The gyroscope on a quadcopter's control board must be kept from the vibration of rotors that turn 250 to 550 times a second. One soft mount sits at each corner of the 4.5 g board, on a 2 mm stud. Measured up from the top of a 4.2 mm post, the board lies from 2.6 to 3.8 mm, and a cover or nut closes the space at 6.2 mm. The board's corner is an open fork: a 3 mm round seat with a mouth 2.4 mm wide, through which the mount is pushed from outside. The board runs hot in bursts. 12,000 mounts a year.

Silicone is soft and keeps its spring when the board is hot. It is moulded in one piece.

The mount alone doesn't keep the rotors' own vibration from so light a board. In a soft grade, 30 Shore A with a modulus of about 1.1 MPa, each collar works on some 6 mm² over a height of 2.5 mm, which gives 2.6 N/mm, and the eight collars together give 21 N/mm. On that spring 4.5 g resonates at about 340 Hz, in the midst of the rotors' 250 to 550 Hz, and isolation begins only at 1.4 times that, about 480 Hz. To isolate from 250 Hz up, the mounts would need about a quarter of this stiffness; squeezed by the same 0.35 mm, each collar would then press on the board with only 0.2 N, too little against the pull of the board's wires. The two blades of each rotor also shake the craft at twice its rate, 500 to 1,100 Hz, and at 500 Hz the mounts still let some nine tenths through. The control board's designer is therefore asked for notch filters in the board's program, two for each rotor, that follow its rate and its double, from 250 to 1,100 Hz, and clear both from the gyroscope's signal. The processors that drive the motors know each rotor's rate. The gyroscope itself is still shaken at these rates, so the mounts serve this craft only together with the filters; the mounts deal with what is faster still.

A 3 mm waist, 1.2 mm high, fits the fork and the board's thickness; being soft, it squeezes through the 2.4 mm mouth and then stays. Collars 4.2 mm across, the same as the post, overlap the board by up to 0.6 mm round the seat, so no hard part touches it.

The free length is 6.9 mm for a space of 6.2 mm. Each end is therefore squeezed by 0.35 mm, which keeps the board from rattling without clamping it hard. The 2 mm bore fits the stud, and the outer edges are rounded by 0.4 mm.

The part in FreeCAD (millimetres):

```python
"""Grommet."""

import FreeCAD as App
import Part
from FreeCAD import Vector

M2 = 2
GROMMET_D, GROMMET_WAIST, GROMMET_BELOW, GROMMET_ABOVE, GROMMET_EDGE = 4.2, 3, 2.6, 2.4, 0.4
GROMMET_SQUEEZE = 0.35  # each end is moulded longer than it sits
BOARD_T = 1.2

height = GROMMET_BELOW + BOARD_T + GROMMET_ABOVE + 2 * GROMMET_SQUEEZE
base = Vector(0, 0, -GROMMET_SQUEEZE)

grommet = Part.makeCylinder(GROMMET_D / 2, height, base)
rims = [e for e in grommet.Edges if isinstance(e.Curve, Part.Circle)]
grommet = grommet.makeFillet(GROMMET_EDGE, rims)

seat = Vector(0, 0, GROMMET_BELOW)
groove = Part.makeCylinder(GROMMET_D, BOARD_T, seat).cut(
    Part.makeCylinder(GROMMET_WAIST / 2, BOARD_T, seat)
)
grommet = grommet.cut(groove)
grommet = grommet.cut(Part.makeCylinder(M2 / 2, height + 2, base - Vector(0, 0, 1)))

result = grommet
Part.show(result)
```
